- Carries the two hinged blades of a small drone rotor and drives them from the shaft.
- Datum: rotor axis; z = 0 on the upper end of the shaft's bush (mm).
- Shaft: knurled end of 1.4, up to z 3.4. The hub never comes off it, and its lower end rests on the bush, with 0.1 of end play in all.
- Round the shaft the pod has a well, 5.6 across at the bottom and 6.4 at the top; outside it the pod reaches z 1.3.
- Blades: eyes 2.2 high with a 3.5 bore, 6.2 from the axis, undersides at z 5.7.
- A cover plate lies on top at z 8.05. It has pegs of 1.3 x 1.5 over the blade pivots, a central boss that stands on the hub at z 7.15, and through that boss a 1.4 x 4 screw, head seated at z 8.15, which customers undo to change blades.
- Up to 7,900 rpm and 4.3 mNm; each blade pulls outward with 9 N.
- 800,000 a year.

PA6 is tough enough to be pressed over a knurl and to take a thread-forming screw more than once, so it suits both ends of this piece. It is injection moulded.

The bore is 1.36 mm, 0.04 mm under the knurl, and grips about 2.9 mm of it between the chamfers. At 4.3 mNm the shear there is 4.3 / (2π x 0.7² x 2.9) = 0.5 MPa. The 4.5 mm stub round it fits the pod's well, and its end is the face that meets the bush. Pressing the hub on against a 0.1 mm feeler sets the play.

Two posts of 3.3 mm carry the blades, with 0.2 mm of play in the bore and 0.15 mm in height. A pull of 9 N at 1.2 mm above the root bends a post with about 3 MPa. The posts are hollow, 1.45 mm, so the cover's pegs stand in them and steady their tips.

A central column takes the screw over 3 mm.

CAD program (OpenSCAD, mm):

```openscad
// Hub. Its z = 0 is the underside of the hub's plate, 4.3 above the brief's datum.
//
// SHAFT_Z, BUSH_SEATS, BUSH_TOP and HUB_Z count from the pod's underside, 12.1 below that datum.

$fn = 96;
eps = 0.01;

THIN = 1.0;  // the cover plate's plastic under the screw's head
DRAFT = 1.0;
BOSS_DRAFT = 0.8;
SMALL_SCREW_HEAD_HIGH = 1.15;
SMALL_SCREW_PILOT = 1.1;
SHAFT_Z = [-1.1, 15.5];
SPIGOT_D = 1.4;  // the hub's seat, whose knurl passes through the upper bush
BUSH_L = 2.5;
BUSH_FLANGE_T = 0.5;
BUSH_SEATS = [1.5, 10.1];
BUSH_TOP = BUSH_SEATS[1] + BUSH_L - BUSH_FLANGE_T;
END_PLAY = [0.07, 0.03];  // under the hub and over the gear
HUB_Z = 16.4;
HUB_L = 18.8;
HUB_W = 7.0;
HUB_T = 1.4;
HUB_COLUMN_D = 4.5;
HUB_STUB = HUB_Z - BUSH_TOP - END_PLAY[0];
HUB_BORE_TOP = SHAFT_Z[1] + 0.2 - HUB_Z;
PIVOT_X = 6.2;
PIVOT_D = 3.3;
PIVOT_BOSS_D = 3.9;
PIVOT_BOSS_H = 1.4;
PIVOT_BORE = 1.45;
BLADE_EYE_H = 2.2;
BLADE_PLAY = 0.15;
PLATE_Z = HUB_T + BLADE_EYE_H + BLADE_PLAY;
PLATE_T = 1.25;
HUB_SCREW_Z = PLATE_Z + PLATE_T - SMALL_SCREW_HEAD_HIGH;  // one screw from above frees the plate for a change of blades; the hub stays on its shaft
COLUMN_TOP = HUB_SCREW_Z - THIN;
SIDES = [-1, 1];

// Round boss or bore: d at the root, leaning in toward the tip.
// It starts eps behind the root, to overlap the face it stands on or opens.
module boss(d, root, tip, draft = BOSS_DRAFT) {
    high = abs(tip - root);
    translate([0, 0, root])
        mirror([0, 0, tip < root ? 1 : 0])
            translate([0, 0, -eps])
                cylinder(h = high + eps,
                         r1 = d / 2 + eps * tan(draft),
                         r2 = d / 2 - high * tan(draft));
}

// A cored hole in which the screw forms its own thread.
module pilot(screw_pilot, mouth, floor_z) {
    boss(screw_pilot + 0.05, mouth, floor_z);
}

// Chamfer at the mouth of a bore that runs on in direction way.
module lead_in(d, mouth, way, size = 0.3) {
    boss(d + 2 * size + 0.2, mouth - 0.1 * way, mouth + (size + 0.05) * way, 45);
}

module plate() {
    hull()
        for (side = SIDES)
            translate([side * (HUB_L - HUB_W) / 2, 0, 0])
                cylinder(h = HUB_T, r1 = HUB_W / 2, r2 = HUB_W / 2 - HUB_T * tan(DRAFT));
}

// A blade's pivot, with a chamfered top.
module pivot() {
    r = PIVOT_D / 2;
    rotate_extrude()
        polygon([
            [0, HUB_T - eps],
            [r, HUB_T - eps],
            [r, PLATE_Z - 0.2],
            [r - 0.2 * tan(30), PLATE_Z],
            [0, PLATE_Z]
        ]);
}

module at_pivots() {
    for (side = SIDES)
        translate([side * PIVOT_X, 0, 0])
            children();
}

difference() {
    union() {
        plate();
        boss(HUB_COLUMN_D, HUB_T, COLUMN_TOP);
        boss(HUB_COLUMN_D, 0, -HUB_STUB);
        at_pivots() {
            boss(PIVOT_BOSS_D, 0, -PIVOT_BOSS_H, 3);
            pivot();
        }
    }
    at_pivots()
        boss(PIVOT_BORE, PLATE_Z, 0, 0);
    boss(SPIGOT_D - 0.04, -HUB_STUB, HUB_BORE_TOP, 0);
    lead_in(SPIGOT_D - 0.04, -HUB_STUB, 1, 0.2);
    pilot(SMALL_SCREW_PILOT, COLUMN_TOP, HUB_BORE_TOP - eps);
}
```
